Design the driving gear of a turn counter in a motor encoder. It meshes with three glass-filled PBT wheels of 43, 44 and 45 teeth, module 0.5, pressure angle 20°, at centres of 21, 21.25 and 21.5 mm. Total backlash should be 0.18 mm; the wheels' teeth are already 0.09 thin.

The steel shaft is 7.98 mm with a flat 3.3 mm from its axis. Zero is the face of a 16 mm coupling hub in front of the gear. The flat ends at 3.0, and from there to a bearing at 3.9 lies a wave washer, 10.4 mm outside, pressing forward with 10 N. The load is only friction, at up to 3,500 rpm, in grease at 95 to 105 °C. 5,000 a year.

The centres settle the tooth count: 2 × 21 / 0.5 − 43 = 41, and the other two wheels give the same. The tip diameter is 21.5 mm. I thin the teeth by 0.09 mm, the other half of the backlash, and cut the roots 1.4 modules deep for clearance.

With friction as the only load, strength hardly matters, but size at 105 °C does. PPS with 40 percent glass keeps its shape there, and it is a different plastic from the wheels it runs on.

The gear is a plain disc 3 mm wide, so its back face meets the end of the shaft's flat. That stop fixes the room for the wave washer, and the coupling hub holds the front. The D bore has 0.04 mm of play and is bonded, since so much glass leaves too little stretch for a press fit. It is injection moulded, with the gate on the rear face outside the washer, where a small vestige touches nothing.

The part in build123d (millimetres):

```python
"""Pinion."""

from math import acos, cos, degrees, pi, radians, sin, tan
from build123d import *

STUB_D = 7.98
STUB_FLAT = 3.3
CROSSED = 90  # turns the bore's flat from +y to -x
MODULE = 0.5
PINION_TEETH = 41
GEAR_W = 3
BACKLASH = 0.18
GEAR_PLAY = 0.04  # on the D bores, for epoxy: glass-filled hubs stretch too little for a press fit
DISC_BORE = 10


def polar(radius, angle):
    return radius * cos(radians(angle)), radius * sin(radians(angle))


MAIN_R = STUB_D / 2


def gear_outline(teeth):
    """Involute teeth of 20 degrees, one of them on +x."""
    pitch_r = MODULE * teeth / 2
    base_r, root_r, tip_r = pitch_r * cos(radians(20)), pitch_r - 1.4 * MODULE, pitch_r + MODULE

    def half_angle(r):
        pressure = acos(min(base_r / r, 1))
        return degrees((pi * MODULE - BACKLASH) / 4 / pitch_r + tan(radians(20)) - radians(20) - tan(pressure) + pressure)

    with BuildLine() as tooth:
        for side in (-1, 1):
            ThreePointArc(*[polar(r, side * half_angle(r)) for r in (root_r, pitch_r, tip_r)])
        Line(polar(tip_r, -half_angle(tip_r)), polar(tip_r, half_angle(tip_r)))
        Line(polar(root_r, half_angle(root_r)), polar(root_r, 360 / teeth - half_angle(root_r)))
    with BuildSketch() as outline:
        make_face([edge.rotate(Axis.Z, 360 * k / teeth) for k in range(teeth) for edge in tooth.edges()])
    return outline.sketch


teeth = PINION_TEETH
bore_r = MAIN_R + GEAR_PLAY / 2
flat = STUB_FLAT + GEAR_PLAY / 2
flat_angle = 90 + CROSSED
boss_d = DISC_BORE
length = GEAR_W

with BuildPart() as wheel:
    extrude(gear_outline(teeth), amount=GEAR_W, dir=(0, 0, 1))
    Cylinder(boss_d / 2, length, align=(Align.CENTER, Align.CENTER, Align.MIN))
    with BuildSketch():
        Circle(bore_r)
        with Locations(polar(flat + bore_r, flat_angle)):
            Rectangle(2 * bore_r, 2 * bore_r, mode=Mode.SUBTRACT)
    extrude(amount=length, mode=Mode.SUBTRACT)

result = wheel.part
```
